- One strut in the left side of a welded cage over an open vehicle's crew; it props the cage's top tube from the frame.
- Datum: the strut's centre on its foot plate, which is level.
- The upper end meets the axis of the top tube 202 mm forward, 180 mm inboard and 1,112 mm up. That tube is 42 mm in diameter, level, and runs fore and aft.
- Another strut, 42 mm in diameter and leaning back by 17°, stands on the same foot plate, its centre 50 mm behind; there must be room to weld between them.
- A stay of the roof, 25 mm in diameter, passes outside this strut about 590 mm up, without touching it. Their axes are 34.6 mm apart there.
- Load: cage, mast and sensors, about 130 kg, at 2.5 g over rough ground. Let this strut carry all 3.2 kN.
- People will grab it and climb by it. Outdoors.
- One a year.

Strength hardly decides this one. The strut is √(202² + 180² + 1,112²) = 1,144 mm long, and a 42 × 2.5 mm tube of that length would buckle at about 96 kN and yields at 73 kN, or 71 kN across its vent, over twenty times the load. What counts is welding and rough handling. A 42 mm tube leaves about 7 mm to the next strut on the foot plate, as both are cut at a slant; the next common size, 48 mm, would leave less than 4 mm. It would also run into the roof stay, which clears the 42 mm tube by only 1 mm; a 1 mm shim keeps that gap while the stay is welded.

The tube is S235, which welds easily, sawn and notched. Its lower end is cut level to stand flat on the plate, although the strut leans two ways. The upper end has a 42 mm saddle notch that fits round the top tube. The notch's thin ears are sawn off 8.4 mm before the top tube's axis, as they would burn away in the weld.

There are no brackets on it, and its only hole is a vent. Foot plate and top tube close both ends, and without a vent the trapped air would blow through the last of the weld. The vent is 4 mm wide and is drilled before welding, through one wall, 20 mm above the foot plate on the forward side, which is the underside. Left open, it would let up to 20 mm of water stand in the foot, so it is closed with sealant once the welds are cold, before painting. The strut is painted white with the finished cage.

The model, in CadQuery:

```python
"""Fore strut left, drawn lying along x from its centre on the foot plate, with y toward the rear.

In the cage's layout x runs aft, z is up and the left side is -y.
"""

import cadquery as cq

X = cq.Vector(1, 0, 0)
Z = cq.Vector(0, 0, 1)
RAIL_W = 100
FRAME_Y = 950
FRAME_TOP = 1025
RAIL_Y = FRAME_Y - RAIL_W / 2
CAGE = (42, 2.5)  # tube diameter and wall
FOOT_T = 8
CAGE_LOW, CAGE_TOP, CAGE_TOP_Y = FRAME_TOP + FOOT_T, 2145, 720
VENT_D, VENT_AT = 4, 24.3  # along the strut's axis; on the forward side that is 20 above the foot plate

d, wall = CAGE
a = cq.Vector(1040, -RAIL_Y, CAGE_LOW)
b = cq.Vector(838, -CAGE_TOP_Y, CAGE_TOP)
length = (b - a).Length
axis = (b - a).normalized()
plane = cq.Plane(origin=a, xDir=axis, normal=axis.cross(X))


def local(way):
    """A direction of the cage's layout in the tube's own axes."""
    return cq.Vector(way.dot(plane.xDir), way.dot(plane.yDir), way.dot(plane.zDir)).normalized()


foot_normal = local(Z)
way = local(X)  # the top tube runs straight aft
head_normal = (X - way * way.x).normalized()
head_x = length - 0.2 * d / head_normal.x  # the saw takes the notch's thin ears off

tube = cq.Workplane("YZ", origin=(-2 * d, 0, 0)).circle(d / 2).circle(d / 2 - wall).extrude(head_x + 4 * d)

# The two saw cuts
foot_waste = cq.Workplane(cq.Plane(origin=(0, 0, 0), normal=foot_normal)).rect(4 * d, 4 * d).extrude(-4 * d)
head_waste = cq.Workplane(cq.Plane(origin=(head_x, 0, 0), xDir=(0, 0, 1), normal=head_normal)).rect(4 * d, 4 * d).extrude(4 * d)

# The notch for the top tube
notch = cq.Workplane(cq.Plane(origin=(length, 0, 0), xDir=(0, 0, 1), normal=way)).circle(d / 2).extrude(2 * d, both=True)

vent = cq.Workplane("XZ", origin=(VENT_AT, 0, 0)).circle(VENT_D / 2).extrude(d)  # through the forward wall only; sealed after welding

result = tube.cut(foot_waste).cut(head_waste).cut(notch).cut(vent)
```
